- Runs through the hollow motor shaft of a robot joint. It keeps the cables off the fast shaft, and carries the output's angle back to an encoder at the rear.
- Distances from the output flange's front face:
  - 0 to 8 mm: the flange's bore, 30 mm, which must turn it without slip
  - 9 to 170 mm: the motor shaft, bore 36 mm, up to 3,220 rpm
  - 171 to 177 mm: encoder ring, bore 30.04 mm, bonded against a shoulder in front of it
  - 178 to 182 mm: ball bearing, bore 30 mm
  - about 190 mm: circuit board with a 34 mm hole
- Inside: two 5 mm cores, a 4 mm cable and an 8 mm hose, which twist as the joint turns.
- Torque: bearing friction only.
- 400 a year.

The load is next to nothing; what counts is room inside, a running gap outside, and no slip. I take drawn 6061 tube, 32 mm outside and 26 mm inside, which is a stock size, and turn the outside to 31 mm. That leaves 2.5 mm to the spinning shaft all round, and the four lines lie loosely enough to twist.

The two ends are turned further. The front 8 mm go to 30.06 mm, a press fit in the flange, so the encoder sees the output's true angle. The rear goes to 30.01 mm for the bearing. The half-millimetre step between that and the 31 mm body is the shoulder for the encoder ring, which slides over the same diameter with room for adhesive.

The tube is 189 mm long and ends at the board, so the cables don't rub on the rim of its hole. Chamfers at both ends start the fits. The two rims of the bore are rounded to 1 mm, since sharp ones would cut into the lines that twist against them; the 2 mm wall at the ends has room for that beside the chamfers. A stock tube turned outside costs much less than one bored from bar.

The model, in build123d:

```python
"""Large cable tube. The output flange's front face is z = 17, and the brief's distances run from there toward -z."""

from dataclasses import dataclass
from functools import cache
from build123d import *

TURNED_PRESS = 0.06
BEARING_FIT = 0.01
LEAD_IN = 0.5
GAP = 1  # between two links


@dataclass(frozen=True)
class Socket:
    """The end of a link that takes a spigot, held by a ring of countersunk screws under a rubber band"""
    outer: float
    bore: float
    depth: float
    screw: int
    length: float
    count: int


SHOULDER_SOCKET = Socket(174, 156, 16, 6, 16, 12)


@dataclass(frozen=True)
class Drive:
    """One size of joint drive. z runs toward the output, from the housing's front face"""
    name: str
    size: int  # strain wave gear, hat type, with its crossed roller bearing
    ratio: int
    gear: float
    race: float
    ring_width: float
    ring_circle: float
    ring_count: int
    ring_screw: int
    ring_length: float
    spline: float
    spline_width: float
    spline_circle: float
    spline_screw: int
    spline_length: float
    teeth: float
    hat: float
    recess: float
    socket: Socket  # what the output flange fits
    case_flange: float  # motor
    stator: float
    stack: float
    winding: float
    air_gap: float
    lead: float  # a phase wire's diameter
    bearing: tuple  # name, bore, outside
    shaft_clip: tuple  # lugless snap ring, series SW: thickness, width and diameter of its groove, and its own radial width
    bore_clip: tuple  # series SB, likewise
    washer: tuple  # waves and free height of the one that preloads both bearings
    shaft_bore: float
    shaft_seal: float  # outside
    tube: tuple  # outside, bore
    tube_bearing: tuple  # name, bore, outside
    brake: tuple  # outside, width
    brake_length: float  # of its screws
    carrier: tuple  # outside, bore, screw circle
    board: tuple  # outside, bore, screw circle
    ledge: float

    spline_top = property(lambda s: GAP + s.recess)
    ring_top = property(lambda s: s.spline_top - s.spline_width - 1)
    hat_top = property(lambda s: s.ring_top - s.ring_width)
    case_top = property(lambda s: s.hat_top - s.hat)
    ledge_top = property(lambda s: s.case_top - s.case_flange)
    boss_top = property(lambda s: s.case_top + CASE_BOSS)
    bearing_top = property(lambda s: s.case_top - 1)
    stack_top = property(lambda s: s.case_top - CASE_FLOOR - 1 - s.winding)
    case_end = property(lambda s: s.stack_top - s.stack - s.winding - 4)
    plate_end = property(lambda s: s.case_end - END_PLATE)
    brake_end = property(lambda s: s.plate_end - s.brake[1])
    shaft_end = property(lambda s: s.brake_end - 1 - ENCODER_RING)
    ring_end = property(lambda s: s.shaft_end - 1 - ENCODER_RING)
    floor_top = property(lambda s: s.ring_end - 1)
    floor_end = property(lambda s: s.floor_top - CARRIER_FLOOR)
    board_top = property(lambda s: s.floor_end - BOARD_POST)
    case = property(lambda s: s.stator + 2 * CASE_WALL)
    case_circle = property(lambda s: s.stator + CASE_WALL)
    encoder = property(lambda s: s.bearing[1] + 10)  # outside of both rings
    generator_bore = property(lambda s: s.bearing[1] - 3)
    brake_hub = property(lambda s: s.bearing[1] + 4)
    flats = property(lambda s: s.bearing[1] - 3)  # across the two that drive the brake's hub


CASE_FLOOR = 10
CASE_WALL = 6
CASE_BOSS = 4
END_PLATE = 8
SEAL_SEAT = 5
CARRIER_FLOOR = 5
ENCODER_RING = 6
BOARD_POST = 6
LARGE = Drive("Large", size=45, ratio=160, gear=190, race=162, ring_width=30, ring_circle=180, ring_count=18, ring_screw=5, ring_length=55,
              spline=150, spline_width=24, spline_circle=134, spline_screw=8, spline_length=45, teeth=114, hat=4, recess=3, socket=SHOULDER_SOCKET,
              case_flange=8, stator=130, stack=30, winding=8, air_gap=80, lead=3.5, bearing=("6809", 45, 58), shaft_clip=(1.5, 1.6, 44, 2.3), bore_clip=(1.5, 1.6, 59.2, 2.3),
              washer=(4, 3), shaft_bore=36, shaft_seal=52, tube=(31, 26), tube_bearing=("6706", 30, 37),
              brake=(90, 22), brake_length=30, carrier=(114, 94, 104), board=(112, 34, 100), ledge=16)


def turned(outline, mode=Mode.ADD):
    """Revolves an outline of (diameter, z) about z; a third number chamfers that corner, or rounds it if negative."""
    with BuildSketch(Plane.XZ) as section:
        Polygon(*[(p[0] / 2, p[1]) for p in outline], align=None)
        for d, z, size in (p for p in outline if len(p) > 2):
            corner = section.vertices().sort_by_distance((d / 2, z))[0]
            chamfer(corner, size) if size > 0 else fillet(corner, -size)
    revolve(section.sketch, Axis.Z, mode=mode)


@cache
def make_cable_tube(drive):
    """It guards the cables in the hollow shaft, and carries the output's angle back to the encoder, where it runs in a bearing."""
    (outer, bore), top = drive.tube, GAP + drive.socket.depth
    front, rear = drive.spline_top + SEAL_SEAT, drive.ring_end + ENCODER_RING
    seat, journal = outer - 1 + TURNED_PRESS, drive.tube_bearing[1] + BEARING_FIT
    with BuildPart() as tube:
        # the bore's rims are rounded, for the lines twist against them
        turned([(bore, top, -1), (seat, top, 0.3), (seat, front), (outer, front), (outer, rear), (journal, rear), (journal, drive.board_top, LEAD_IN), (bore, drive.board_top, -1)])
    return tube.part


result = make_cable_tube(LARGE)
```
